- Anchors the outer end of a folding bellows to the edge of a machine's deck, and hides the joint. One at the front, one at the rear: 60 a year.
- Datum: the deck's lower edge, on the machine's centre line.
- Deck edge: 10 mm high, with three M4 threads 10 mm deep at x 0 and ±107.5, 5 mm up.
- Bellows: 242 mm wide, from 10.5 to 50 mm up. Its 3 mm end flange is flush with the deck's edge and has three M3 threads right through, at x 0 and ±107.5, 41.5 mm up. Folds start just behind the flange, so no screw may come through.
- Load: the light push and pull of the bellows.
- In view, and wiped with alcohol.

Deck edge and bellows flange lie in one plane, so a flat plate joins them with no bend. It is laser cut from 2 mm 5052 sheet, tumbled to take off the sharp edges, and powder coated.

It is 248 x 50 mm with 2 mm corner radii. That covers the deck's edge below the bellows, ends level with the bellows' top and stands 3 mm past it at each side.

Three 4.5 mm holes take M4 screws into the deck, and three 3.4 mm holes take M3 screws into the flange.

The thickness suits the upper screws: an M3 x 5 passes 2 mm of plate and 3 mm of flange and ends flush, clear of the folds. The lower M4 x 10 screws reach 8 mm into the deck's 10 mm threads.

CAD program (CadQuery, mm):

```python
"""End plate."""

import cadquery as cq

DECK_T = 10
DECK_Z = 96
UNDER_Z = DECK_Z - DECK_T
SHEET = 2
END_PLATE_W, END_PLATE_H, END_PITCH, END_SCREW_Z = 248, 50, 107.5, 127.5
CLEAR = {3: 3.4, 4: 4.5, 5: 5.5, 6: 6.6, 8: 9}

END_HOLES = (-END_PITCH, 0, END_PITCH)

plate = (
    cq.Workplane("XY")
    .box(END_PLATE_W, END_PLATE_H, SHEET, centered=(True, False, False))
    .edges("|Z")
    .fillet(2)
    .faces(">Z")
    .workplane(origin=(0, 0, 0))
    .pushPoints([(x, DECK_T / 2) for x in END_HOLES])
    .hole(CLEAR[4])
    .faces(">Z")
    .workplane(origin=(0, 0, 0))
    .pushPoints([(x, END_SCREW_Z - UNDER_Z) for x in END_HOLES])
    .hole(CLEAR[3])
)

result = plate
```
